- Turns a robot's head through a hollow spindle, and carries its angle sensor's ring.
- Datum: the spindle's lower end face, on its axis; heights are positive upward.
- Spindle: 40 mm across, 28 mm bore for cables, four M3 threads on a 34 mm circle, at ±45° and ±135° from straight ahead. A bearing's inner ring (40 x 44.5) starts at +4 mm and needs holding up.
- Pinion: 20 teeth, module 1.5, 20°, axis 60 mm away, teeth from −18.5 to −4.5 mm. It delivers 2 N m at peak.
- Magnet ring: 48 x 62 x 3 mm, top face at −0.9 mm, 0.4 mm under its reader.
- Two fixed 8 mm stop pins hang at 36 mm radius, ±108° from straight ahead, down to −3.5 mm. They must end the travel 5° past ±90°, against a 30 N m twist by hand.
- Sheltered, greased, 60°/s.
- 150 a year.

The 60 mm centre distance with a 20-tooth pinion asks for 60 teeth and gives a ratio of 3. Peak torque is 6 N m, so the tooth force is 6 / 0.045 = 133 N. On a 12 mm face that bends the teeth with about 18 MPa, which 6061-T6 carries easily. The pinion overlaps by 1 mm at each end.

The blank is turned, then hobbed and drilled. Making gear, sensor seat and hub from one piece keeps them concentric:
- A 40.05 mm recess, 4 mm deep, centres the spindle's end. Its 44 mm rim bears on the bearing's inner ring and clears the outer one.
- A 47.96 mm pilot and a step below it seat the magnet ring at its height.
- The 28 mm bore continues the cable way.

Four M3 screws clamp it to the spindle. One reamed hole at 36 mm radius takes a pressed 8 mm pin. 30 N m puts 833 N on it, about 5 mm above the gear's face, so the pressure peaks near 56 MPa at the mouth of the 12 mm hole.

The same twist must pass from spindle to gear, and there friction alone falls short. At 2.2 kN each (class 8.8) and a friction of 0.15, the four screws hold 4 x 2200 x 0.15 x 0.017 = 22 N m, not 30. Beyond that the gear would slip in its 3.4 mm holes, by up to 0.7° from centre, and the sensor's ring with it. So a hardened 3 x 20 mm dowel joins the two, 10 mm deep in each. It is pressed into a reamed hole on the gear's screw circle, straight ahead, which runs through so that a punch can drive it out. The dowel carries the whole twist alone: 30 / 0.017 = 1765 N, which is 250 MPa in shear and at most 235 MPa on the aluminium, which yields at 276 MPa. It also keeps the gear from going on a quarter turn out. In the spindle it slides, since a press fit would bulge the bearing's seat, 1.5 mm away. The spindle's designer is asked for that hole: reamed to 3.02 mm, 11 mm deep, on the 34 mm circle, straight ahead.

The model, in FreeCAD:

```python
"""Pan gear."""

import math
import FreeCAD as App
import Part
from FreeCAD import Vector

TIGHT = 0.02
BEARINGS = {"6004": (20, 27, 42, 12), "6808": (40, 44.5, 52, 7), "625": (5, 8.5, 16, 5)}  # bore, inner ring, outside, width
SHOULDER_Z = 1090
SHELF_T = 5
HOUSING_SPIGOT = (60, 4.5)
SPINDLE_BORE = 28
SPINDLE_STEP = 44
SPINDLE_NOSE = 4
GEAR_PCD = 34
MODULE = 1.5
GEAR_TEETH = 60
BACKLASH = 0.1
GEAR_W = 12
GEAR_Z = 1064
STOP_R = 36
STOP_D = 8
DOWEL_D = 3  # takes the twist from the spindle
MAGNET_RING, READER_T, READER_GAP = (48, 62, 3), 4, 0.4
CLEAR = {3: 3.4, 4: 4.5, 5: 5.5, 6: 6.6, 8: 9}
SPINDLE_Z = SHOULDER_Z - HOUSING_SPIGOT[1] - SPINDLE_NOSE
RING_SEAT = SHOULDER_Z - SHELF_T - READER_T - READER_GAP - MAGNET_RING[2]


def sin(a):
    return math.sin(math.radians(a))


def cos(a):
    return math.cos(math.radians(a))


def tan(a):
    return math.tan(math.radians(a))


def around(r, angles):
    """Points at a radius, by their bearing from the front."""
    return [(r * sin(a), -r * cos(a)) for a in angles]


DIAGONALS = (45, 135, -135, -45)


def turn(points):
    """A section of corners (r, z), revolved about z."""
    corners = [Vector(r, 0, z) for r, z in points]
    face = Part.Face(Part.makePolygon(corners + corners[:1]))
    return face.revolve(Vector(0, 0, 0), Vector(0, 0, 1), 360)


def rods(points, d, z0=-500, z1=500):
    """Cylinders along z, at points of a plane."""
    return [Part.makeCylinder(d / 2, z1 - z0, Vector(x, y, z0)) for x, y in points]


GEAR_SCREWS = around(GEAR_PCD / 2, DIAGONALS)


def involute(teeth):
    """The face of a 20 degree spur gear, with a tooth on +x."""
    pitch = MODULE * teeth / 2
    base, tip, root = pitch * cos(20), pitch + MODULE, pitch - 1.25 * MODULE

    def at(r, way, k):
        roll = math.acos(min(base / r, 1))
        a = 2 * math.pi * k / teeth + way * ((math.pi * MODULE / 2 - BACKLASH) / (2 * pitch) + tan(20) - math.radians(20) - math.tan(roll) + roll)
        return Vector(r * math.cos(a), r * math.sin(a), 0)

    edges = []
    for k in range(teeth):
        edges += [
            Part.Arc(at(root, -1, k), at(pitch, -1, k), at(tip, -1, k)).toShape(),
            Part.LineSegment(at(tip, -1, k), at(tip, 1, k)).toShape(),
            Part.Arc(at(tip, 1, k), at(pitch, 1, k), at(root, 1, k)).toShape(),
            Part.LineSegment(at(root, 1, k), at(root, -1, (k + 1) % teeth)).toShape(),
        ]
    return Part.Face(Part.Wire(edges))


def gear_section(outside):
    """z = 0 is the underside. A step and a pilot seat the magnet ring; the hub's recess takes the spindle's end, and its rim holds the lower bearing."""
    floor, bore, seat, hub = SPINDLE_Z - GEAR_Z, SPINDLE_BORE / 2, BEARINGS["6808"][0] / 2 + 0.025, SPINDLE_STEP / 2
    pilot, step, low, high = MAGNET_RING[0] / 2 - 0.02, MAGNET_RING[1] / 2, RING_SEAT - GEAR_Z, RING_SEAT - GEAR_Z + MAGNET_RING[2]
    return [(bore + 0.5, 0), (outside, 0), (outside, GEAR_W), (step, GEAR_W), (step, low), (pilot, low), (pilot, high - 0.5), (pilot - 0.5, high), (hub, high),
            (hub, floor + SPINDLE_NOSE), (seat, floor + SPINDLE_NOSE), (seat, floor), (bore, floor), (bore, 0.5)]


gear = involute(GEAR_TEETH).extrude(Vector(0, 0, GEAR_W))
gear = gear.cut(Part.makeCylinder((SPINDLE_BORE + 4) / 2, GEAR_W))
gear = gear.fuse(turn(gear_section(STOP_R))).removeSplitter()

holes = rods(GEAR_SCREWS, CLEAR[3], -1, SPINDLE_Z - GEAR_Z)
holes += rods(around(STOP_R, [0]), STOP_D - TIGHT)
holes += rods(around(GEAR_PCD / 2, [0]), DOWEL_D - TIGHT)  # the dowel is pressed in from the recess, and 10 mm stand out
gear = gear.cut(holes)

result = gear
Part.show(result)
```
